Besides its locating pins, a car-panel fixture has plain rests that steady the sheet. This is the rest at the rear, one on each side.

- It stands on an aluminium deck, 15 mm thick, with an 11 mm hole for a screw from below.
- The sheet touches it 115 mm above the deck.
- It must not mark bare or painted sheet metal.
- Load: up to 1.2 kN down, with 240 N of sideways rubbing.
- A pin holder stands beside it, its edge 39 mm from this part's axis.
- Panels change, so users must be able to swap it with one tool.
- Indoor use, with some oil on the sheets.
- 1,000 a year.

Steel would mark the sheet and rubber would let it sink, so I choose acetal, which is hard enough to hold height and shrugs off oil.

At 32 mm across, 1.2 kN presses with 1.5 MPa. Over 115 mm the post shortens by about 0.06 mm, taking 2,800 MPa stiffness. Rubbing bends it at the foot: 240 N × 115 mm / 3217 mm³ = 8.6 MPa, which is modest for this plastic. The radius of 16 mm leaves 23 mm to the pin holder for fingers.

One M10 screw from below holds it. Threads in plastic need length, so the thread is 28 mm deep; an M10 × 40 screw through the deck uses 25 mm of it. The post is rod, faced to length, chamfered 1 mm at both ends and tapped, all on the lathe.

CAD program (CadQuery, mm):

```python
"""Rest post."""

import cadquery as cq

REST_POST = (32, 115)
THREAD_PITCH = {10: 1.5}

d, length = REST_POST
size, depth = 10, 28
pitch = THREAD_PITCH[size]

# Diameter and depth of what the drill leaves under a blind thread
core, deep = size - pitch, depth + 3 * pitch

thread = cq.Workplane("XY").circle(size / 2).extrude(depth)
drilled = cq.Workplane("XY").circle(core / 2).extrude(deep)

result = (
    cq.Workplane("XY")
    .circle(d / 2)
    .extrude(length)
    .faces("<Z or >Z")
    .edges()
    .chamfer(1)
    .cut(thread.union(drilled))
)
```
